On top of a rover's mast a head carries the lidar. The mast is a printed post, 20 mm fore and aft by 66 mm across, and the centre of its top face is the datum. Its front face has two 2.8 mm pilot holes for 3.5 mm thread-forming screws, 15 mm deep, 24 mm apart and 6 mm below the datum. The lidar, with a 2.3 mm cooling plate under it, must sit 14 mm above the datum and 12 mm behind it; both are drilled for M3 at 36 mm fore and aft by 48 mm across, and the lidar's threads are 6 mm deep. With the plate it weighs 0.33 kg, and it sees jolts of 3 g in any direction. The head has to come off for service with the lidar on it. It is used in rain, and two are needed a year.

The load is about 10 N, so fit matters more than strength. I make the head as a cap that drops 12 mm over the mast, with 0.4 mm of play, and print it in PETG on its top face. That leaves the lidar's seat flat.

The cap is 72 × 74 mm and 26 mm high. Its rear reaches out under the lidar, and the underside there slopes up, so it needs no support when printed upside down.

The four M3 screws come from below, in 6.4 mm counterbores that leave 9.6 mm under the heads. An M3 × 16 then enters the lidar by about 4 mm, short of the thread's end. The front two start inside the mast's socket, so the lidar is fitted before the head goes on, and stays with it in service. Two screws through the 8 mm front wall, 24 mm apart, hold the cap to the mast.

The model, in build123d:

```python
"""Mast head. x runs aft and z up; the datum, the centre of the mast's top face, is at (-9, 0, 124)."""

from build123d import *

CLEAR = {2: 2.4, 2.5: 2.9, 3: 3.4, 4: 4.5, 5: 5.5, 6: 6.6, 8: 9}
MAST_X = -9
MAST = (20, 66, 124)
HEAD_Z, HEAD_X, LIDAR_X, LIDAR_SCREWS = (112, 138), (-27, 45), 3, [(x, y) for x in (-18, 18) for y in (-24, 24)]
HEAD_SCREW = 12
LIDAR_SEAT = 9.6
UP = (0, 0, 1)
EAST = (1, 0, 0)
ON_Z = (Align.CENTER, Align.CENTER, Align.MIN)


def block(x0, x1, y0, y1, z0, z1, corner=0, mode=Mode.ADD):
    """A box between two corners, its upright edges rounded."""
    with BuildSketch(Plane.XY.offset(z0)) as plan:
        with Locations(((x0 + x1) / 2, (y0 + y1) / 2)):
            if corner:
                RectangleRounded(abs(x1 - x0), abs(y1 - y0), corner)
            else:
                Rectangle(abs(x1 - x0), abs(y1 - y0))
    extrude(plan.sketch, z1 - z0, mode=mode)


def pocket(x0, x1, y0, y1, z0, z1, corner=0):
    block(x0, x1, y0, y1, z0, z1, corner, Mode.SUBTRACT)


def bosses(points, way, d, length, mode=Mode.ADD):
    with Locations(*[Plane(point, z_dir=way) for point in points]):
        Cylinder(d / 2, length, align=ON_Z, mode=mode)


def holes(points, way, d, depth):
    bosses(points, way, d, depth, Mode.SUBTRACT)


def counterbored(points, way, d, depth, head_d, head_depth):
    holes(points, way, d, depth)
    holes(points, way, head_d, head_depth)


def outline(plane, corners):
    """A polygon; a third number on a corner is its radius."""
    with BuildSketch(plane) as shape:
        with BuildLine():
            Polyline([corner[:2] for corner in corners], close=True)
        make_face()
        for x, y, *radius in corners:
            if radius:
                fillet(shape.vertices().sort_by_distance((x, y, 0))[0], radius[0])
    return shape.sketch


def prism(plane, corners, length, mode=Mode.ADD):
    extrude(outline(plane, corners), length, dir=plane.z_dir, mode=mode)


front, (z0, z1) = MAST_X - MAST[0] / 2, HEAD_Z
with BuildPart() as head:
    prism(Plane.XZ.offset(-37), [(HEAD_X[0], z1), (HEAD_X[0], z0, 3), (HEAD_X[1] - 22, z0, 6), (HEAD_X[1], z1 - 9, 3), (HEAD_X[1], z1)], 74)
    pocket(front, front + MAST[0] + 0.4, -MAST[1] / 2 - 0.2, MAST[1] / 2 + 0.2, z0, MAST[2])
    counterbored([(LIDAR_X + x, y, z0) for x, y in LIDAR_SCREWS], UP, CLEAR[3], z1 - z0, 6.4, z1 - z0 - LIDAR_SEAT)
    holes([(HEAD_X[0], side * HEAD_SCREW, z0 + 6) for side in (-1, 1)], EAST, 3.8, front - HEAD_X[0])

result = head.part
```
